This hinge carries the foot of a drop-out fuse and passes 100 A to the lower terminal. Origin: the trunnions' axis; x along the closed fuse away from its upper contact, z away from the base, mm.

- Trunnions: 16 across, ends 89 apart, 69 wide body between. Their 12.5 flats lie along x only at 152° open. There the fuse lifts out towards -x, its 18 wide catch reaching z -31.
- Terminal: upright bar 30 × 8, face x -29, end z -54, one M8 bolt at z -63.
- Two contact strips, 15 wide, y ±27: seat x -26, 4 mm rivets at z -46 and -54.
- Two 15 mm rubber bumpers on M4 studs: seats x 14.3, z -14.6, y ±27, axes 66° from x. Each takes an estimated 0.9 kN when the fuse falls.

A spring presses the fuse towards +x with 110 N; a 12.5 kA shot recoils towards -x. Outdoors, -30 to +70 °C; 3,000 a year.

Recoil and current both pass through this part, so it is aluminium bronze, investment cast in one piece, with silver on the contact and terminal seats. Bolt, rivet and stud holes are machined afterwards.

Two cheeks, 9 mm thick and 70 mm apart, leave the body 0.5 mm a side. Their 16.5 mm pockets open towards -x, so the spring keeps the trunnions home. The slots are 13.5 mm wide: the 12.5 mm flats pass within 6° of 152°, and the 16 mm round is captive elsewhere. The hooks' tips turn outward and taper inside to gather the trunnions. I estimate that the hooks yield at 2.3 kN, which a breaking test must check.

One bolt alone would let the bracket turn. A recess 31 mm wide and 5 mm deep therefore keys over the terminal's end.

The back wall is notched to z -41 over 38 mm, so the catch clears it. Lugs 6.5 mm thick carry the bumpers.

The part in CadQuery (millimetres):

```python
"""Hinge bracket."""

from math import cos, radians, sin, sqrt
import cadquery as cq

SIDES = (-1, 1)


def polar(r, angle, start=(0, 0)):
    return (start[0] + r * cos(radians(angle)), start[1] + r * sin(radians(angle)))


def turned(point, angle):
    """A point of a frame that is turned by angle."""
    return polar(point[1], angle + 90, polar(point[0], angle))


M8_HOLE = 9
RIVET_PLAY = 0.1
BASE_H = 30
POST_X, POST_H = 280, 450
POST_TOP = BASE_H + POST_H
BAR_T = 8
RISER_X = 30
LOWER_RISER_H = 52
NECK_W = 30
HINGE_X, HINGE_Z = 279, 586
TRUNNION_D, TRUNNION_FLATS, TRUNNION_PLAY = 16, 12.5, 0.5
BRACKET_W, BRACKET_GAP, HOOK_R = 88, 70, 16.5  # widths
HOOK_TIP, HOOK_TIP_T, THROAT_X = (-19, 11.5), 3.5, -7  # the hooks' tips turn outward and gather the trunnions
FLARE, FLARE_X = 5.5, -4  # their inner faces gather the toggle sideways
BUMPER_D = 15
BUMPER_H = 15
BUMPER_STUD_L = 13
STOP_ANGLE, STOP_R, STOP_SPAN, STOP_T = -24, 19, (13, 26.5), 6.5  # a lug on each hook carries a bumper
WALL_X, TANG_X = (-34, -26), -22
WALL_TOP, NOTCH_Z, RIB_Z, TAPER_Z, WELL_Z, TANG_Z, TANG_W = -29, -41, -44, -47, -59, -74, 38
CHEEK_HOLE, CHEEK_HOLE_D = (-22, -19), 8
HINGE_BOLT_Z = -63
CONTACT_Y = 27
CONTACT_RIVETS = (-46, -54)
CONTACT_RIVET_D = 4
CONTACT_CHAMFER = 6
SEAT_X, SEAT_Z = POST_X - RISER_X - HINGE_X, POST_TOP + LOWER_RISER_H - HINGE_Z


def side_plane(origin, angle):
    """A plane across the product whose normal points at angle in the side view."""
    return cq.Plane(origin=(origin[0], 0, origin[1]), xDir=(0, 1, 0),
                    normal=(cos(radians(angle)), 0, sin(radians(angle))))


STOP = side_plane(turned((STOP_R, -BUMPER_H / 2), STOP_ANGLE), STOP_ANGLE + 90)


def mirrored(half):
    return half + [(-x, y) for x, y in reversed(half)]


STOP_LUG = [turned((r, -BUMPER_H / 2 - below), STOP_ANGLE)
            for r, below in ((STOP_SPAN[0], STOP_T), (STOP_SPAN[1], STOP_T), (STOP_SPAN[1], 0), (STOP_SPAN[0], 0))]


def hook_flare():
    """The room that the tapered tips of the hooks leave."""
    tip = (WALL_X[0], BRACKET_GAP / 2 + FLARE * (FLARE_X - WALL_X[0]) / (FLARE_X - HOOK_TIP[0]))
    return (
        cq.Workplane("XY")
        .polyline([(FLARE_X, -BRACKET_GAP / 2), (FLARE_X, BRACKET_GAP / 2), tip, (tip[0], -tip[1])])
        .close()
        .extrude(2 * HOOK_R)
    )


def bracket_body():
    slot = TRUNNION_FLATS / 2 + TRUNNION_PLAY
    bore_r = (TRUNNION_D + TRUNNION_PLAY) / 2
    bore_x = -sqrt(bore_r**2 - slot**2)  # where the slot opens into the bore
    lug_root = turned((sqrt(HOOK_R**2 - (BUMPER_H / 2) ** 2), -BUMPER_H / 2), STOP_ANGLE)
    body = (
        cq.Workplane("XZ")
        .polyline([(WALL_X[0], TANG_Z), (TANG_X, TANG_Z), (TANG_X, -41), (-15, -37), (2, -21),
                   STOP_LUG[1], STOP_LUG[2], lug_root])
        .threePointArc(polar(HOOK_R, 30), polar(HOOK_R, 95))
        .lineTo(HOOK_TIP[0], HOOK_TIP[1] + HOOK_TIP_T)
        .lineTo(*HOOK_TIP)
        .lineTo(THROAT_X, slot)
        .lineTo(bore_x, slot)
        .threePointArc((bore_r, 0), (bore_x, -slot))
        .lineTo(-12, -slot)
        .lineTo(HOOK_TIP[0], -9)
        .lineTo(WALL_X[0], -9)
        .close()
        .moveTo(*CHEEK_HOLE)
        .circle(CHEEK_HOLE_D / 2)
        .extrude(BRACKET_W / 2, both=True)
    )
    body = body.edges(
        cq.selectors.BoxSelector((HOOK_TIP[0] - 1, -1, HOOK_TIP[1] - 1),
                                 (HOOK_TIP[0] + 1, 1, HOOK_TIP[1] + HOOK_TIP_T + 1))
    ).fillet(1.5)

    # the foot tapers, and the back wall is notched to let the holder in
    foot = (
        cq.Workplane("YZ")
        .polyline(mirrored([(TANG_W / 2, TANG_Z), (BRACKET_W / 2, TAPER_Z), (BRACKET_W / 2, 2 * HOOK_R)]))
        .close()
        .extrude(-2 * WALL_X[0], both=True)
    )
    notch = (
        cq.Workplane("YZ")
        .polyline(mirrored([(TANG_W / 2, NOTCH_Z), (TANG_W / 2, WALL_TOP),
                            (BRACKET_GAP / 2, WALL_TOP), (BRACKET_GAP / 2, 2 * HOOK_R)]))
        .close()
        .extrude(-2 * WALL_X[0], both=True)
    )
    # wells of the lower contacts
    wells = (
        cq.Workplane("YZ", origin=(WALL_X[1], 0, 0))
        .polyline(mirrored([(NECK_W / 2, RIB_Z),
                            (NECK_W / 2, WELL_Z + CONTACT_CHAMFER),
                            (NECK_W / 2 + CONTACT_CHAMFER, WELL_Z),
                            (BRACKET_GAP / 2 - CONTACT_CHAMFER, WELL_Z),
                            (BRACKET_GAP / 2, WELL_Z + CONTACT_CHAMFER),
                            (BRACKET_GAP / 2, 0)]))
        .close()
        .extrude(-2 * WALL_X[1])
    )
    # the terminal's neck keys into this seat
    seat = cq.Workplane("XY", origin=(SEAT_X - BAR_T, 0, SEAT_Z - NECK_W)).box(
        BAR_T, NECK_W + 1, NECK_W, centered=(False, True, False)
    )
    body = body.intersect(foot).cut(notch).cut(wells).cut(seat)

    body = (
        body.faces("|X")
        .filter(lambda f: abs(f.Center().x - WALL_X[1]) < 0.01)
        .edges()
        .filter(lambda e: e.Center().z < RIB_Z + 1 or abs(e.Center().y) > CONTACT_Y + 1)
        .fillet(0.8)
    )
    body = body.faces("<Y or >Y").edges().filter(lambda e: e.Center().z > TAPER_Z + 1).fillet(1)
    body = body.cut(hook_flare())

    for s in SIDES:
        lug = (
            cq.Workplane("XZ", origin=(0, s * BRACKET_GAP / 2, 0))
            .polyline(STOP_LUG)
            .close()
            .extrude(s * (BRACKET_GAP / 2 - CONTACT_Y + BUMPER_D / 2))
        )
        # the lug's outer corner is cut back
        corner = (
            cq.Workplane(STOP)
            .center(s * BRACKET_W / 2, STOP_R - STOP_SPAN[1])
            .polygon(4, BRACKET_W - BRACKET_GAP)
            .extrude(-2 * STOP_T)
        )
        body = body.union(lug).cut(corner)
    return body


hinge_hole = (
    cq.Workplane("YZ")
    .center(0, HINGE_BOLT_Z)
    .circle(M8_HOLE / 2)
    .extrude(-2 * WALL_X[0], both=True)
)
rivet_holes = (
    cq.Workplane("YZ")
    .pushPoints([(s * CONTACT_Y, z) for s in SIDES for z in CONTACT_RIVETS])
    .circle((CONTACT_RIVET_D + RIVET_PLAY) / 2)
    .extrude(-2 * WALL_X[0], both=True)
)
bumper_holes = (
    cq.Workplane(STOP)
    .pushPoints([(s * CONTACT_Y, 0) for s in SIDES])
    .circle(2)  # M4
    .extrude(-BUMPER_STUD_L)
)

result = bracket_body().cut(hinge_hole).cut(rivet_holes).cut(bumper_holes)
```
